Slack in each closing wire of an artificial hand is taken up by a small slider in a block on the forearm. Five sliders lie side by side at 8 mm pitch. The block is printed with its bores lying level, so a bore cannot have a flat roof. From the slider's nose, the bore's floor is 33 mm back, and a 2.9 × 19 mm tapping screw enters through it with its head seated 37 mm back. Turning the screw must draw the slider 7 mm rearward without turning it. A 0.7 mm coated steel wire is looped through the nose and pulls forward with up to 130 N. The hand is used wet and left at 70 °C. Make 500 a year.

The slider must resist the screw's torque and fit a bore that prints without support. A hexagon does both: it is 6 mm wide and 7.8 mm high, so it cannot turn in a bore 6.6 mm wide, and the bore's roof is pitched. At 8 mm pitch, 1.4 mm of wall remains between bores.

The length is 26 mm, which leaves exactly the 7 mm of travel to the floor. A 2.3 mm pilot hole, 16.5 mm deep, takes the 15 mm of screw that enters at full draw.

The wire's loop crosses behind the nose, and its legs lie in grooves sunk into the side flats, clear of the bore. At 130 N it presses on the plastic at 65 ÷ (2 × 0.7) = 46 MPa, so it will bed in, and the screw then takes up the slack.

ABS stands the heat. The pin is filament printed solid, lying on a flat, so that the pull runs along its layers.

The model, in OpenSCAD:

```openscad
// Tensioner pin.

$fn = 96;

LEAD_IN = 0.4;
PIN_L = 26;
PIN_W = 6;
PIN_H = 7.8;
PIN_FLAT = 3;
PIN_PILOT = 2.3;
PIN_PILOT_DEPTH = 16.5;
EYE_X = -3.5;
EYE_BORE = 1.8;
LOOP_R = 2.9;
eps = 0.01;

module pin_outline() {
    side = PIN_W / 2;
    shoulder = PIN_FLAT / 2;
    ridge = PIN_H / 2;
    polygon([
        [side, -shoulder], [side, shoulder], [0, ridge],
        [-side, shoulder], [-side, -shoulder], [0, -ridge]
    ]);
}

module pin_body() {
    translate([-PIN_L, 0, 0])
        rotate([90, 0, 90])
            hull() {
                linear_extrude(PIN_L)
                    offset(delta = -LEAD_IN) pin_outline();
                translate([0, 0, LEAD_IN])
                    linear_extrude(PIN_L - 2 * LEAD_IN) pin_outline();
            }
}

module loop_section() {
    translate([LOOP_R, 0]) circle(d = EYE_BORE);
}

// eye for the tendon's loop
module eye() {
    translate([EYE_X, 0, 0]) {
        rotate([0, 0, 90])
            rotate_extrude(angle = 180) loop_section();
        for (m = [0, 1])
            mirror([0, m, 0])
                rotate([90, 0, 90])
                    linear_extrude(1 - EYE_X) loop_section();
    }
}

module pilot() {
    r = PIN_PILOT / 2;
    translate([-PIN_L, 0, 0])
        rotate([0, 90, 0])
            rotate_extrude()
                polygon([
                    [0, -eps], [r + LEAD_IN + eps, -eps], [r, LEAD_IN],
                    [r, PIN_PILOT_DEPTH], [0, PIN_PILOT_DEPTH]
                ]);
}

difference() {
    pin_body();
    eye();
    pilot();
}
```
